A 100 mm three-jaw chuck has to sit true on a motor-driven spindle and come off from the front, with no access from behind; this piece joins the two, and 100 of it are made a year. Taking the spindle's end face as z = 0, the nose is 35 mm in diameter with a central M10 thread 16 mm deep and a 5 mm drive pin at 12 mm radius that stands out 4 mm; a fixed cover lies at z -4, and its screw heads begin at 52.7 mm radius. The chuck has a 72 mm recess 3.5 mm deep, a 22 mm bore and three M8 threads 15 mm deep on an 84 mm circle, and the joint passes 6.5 N m of torque and carries the chuck of 3.1 kg plus 3 kg of work centred 150 mm out.

Access only from the front leads to two sets of screws. The chuck is first screwed to the plate on the bench, and both then go onto the spindle with one M10 screw, reached through the chuck's 22 mm bore.

I turn the plate from C45, so both centring diameters can be cut true to each other. A 35.04 mm recess, 3 mm deep, fits over the nose, and a 71.97 mm register, 3 mm high, enters the chuck.

The flange reaches back to z -3 and so runs 1 mm from the fixed cover. Protruding heads would hit it, so the three M8 screws are countersunk from the rear. Their heads reach 51 mm radius, hence the flange of 103 mm, which still clears the cover's screws by about 1 mm.

The drive pin enters a 5.1 mm hole. If it took all the torque, it would see 6.5 / 0.012 = 540 N, or 28 MPa in shear.

CAD program (build123d, mm):

```python
"""Back plate. Comes off with the chuck, by one screw that is reached through the chuck's bore. The spindle's end face is at z = 92 here."""

from build123d import *

UP, DOWN, RIGHT, LEFT, BACK, FRONT = (0, 0, 1), (0, 0, -1), (1, 0, 0), (-1, 0, 0), (0, 1, 0), (0, -1, 0)
CUT = Mode.SUBTRACT


def spots(way, xs, ys, zs):
    """Places on a face, at every x, y and z given; each one's own z points out of the face."""
    turn = {UP: Rot(), DOWN: Rot(180, 0, 0), RIGHT: Rot(0, 90, 0), LEFT: Rot(0, -90, 0), BACK: Rot(-90, 0, 0), FRONT: Rot(90, 0, 0)}[way]
    xs, ys, zs = (v if isinstance(v, list) else [v] for v in (xs, ys, zs))
    return [Pos(x, y, z) * turn for x in xs for y in ys for z in zs]


def spot(way, x, y, z):
    return spots(way, x, y, z)[0]


def circle_of(centre, diameter, count, start=0):
    return [centre * Rot(0, 0, start + 360 * k / count) * Pos(diameter / 2, 0, 0) for k in range(count)]


CLEAR = {3: 3.4, 4: 4.5, 5: 5.5, 6: 6.6, 8: 9, 10: 11}
LEAD_IN = 0.5
SEAL_D = 35
FLANGE_D, FLANGE_Z, CHUCK_Z = 103, 89, 96
NOSE_Z, REGISTER_Z, DRIVE_PIN_D, DRIVE_PIN_R = FLANGE_Z + 3, CHUCK_Z + 3, 5, 12
CHUCK_RECESS = 72
CHUCK_PCD = 84
CHUCK_SCREWS = circle_of(spot(DOWN, 0, 0, FLANGE_Z), CHUCK_PCD, 3)


def bore(places, d, depth):
    with Locations(places):
        Cylinder(d / 2, depth, align=(Align.CENTER, Align.CENTER, Align.MAX), mode=CUT)


def seat(places, d, depth, lead_in=LEAD_IN):
    """A bore with a chamfered mouth."""
    bore(places, d, depth)
    with Locations(places):
        Cone(d / 2, d / 2 + lead_in, lead_in, align=(Align.CENTER, Align.CENTER, Align.MAX), mode=CUT)


def countersink(places, m, depth):
    seat(places, CLEAR[m], depth, (2.24 * m - CLEAR[m]) / 2)  # ISO 10642 head


def outline(points, plane=Plane.XY):
    return Face(Wire.make_polygon([plane.from_local_coords(point) for point in points]))


def turned(*profile, mode=Mode.ADD):
    """Revolves a profile of (diameter, z) about z."""
    revolve(outline([(d / 2, z) for d, z in profile], Plane.XZ), Axis.Z, mode=mode)


register = CHUCK_RECESS - 0.03
with BuildPart() as plate:
    turned((10.5, FLANGE_Z), (FLANGE_D, FLANGE_Z), (FLANGE_D, CHUCK_Z - 1), (FLANGE_D - 2, CHUCK_Z), (register, CHUCK_Z),
           (register, REGISTER_Z - LEAD_IN), (register - 1, REGISTER_Z), (10.5, REGISTER_Z))
    seat(spot(DOWN, 0, 0, FLANGE_Z), SEAL_D + 0.04, NOSE_Z - FLANGE_Z)
    bore(Pos(0, DRIVE_PIN_R, REGISTER_Z), DRIVE_PIN_D + 0.1, REGISTER_Z - NOSE_Z)
    countersink(CHUCK_SCREWS, 8, CHUCK_Z - FLANGE_Z)

result = plate.part
```
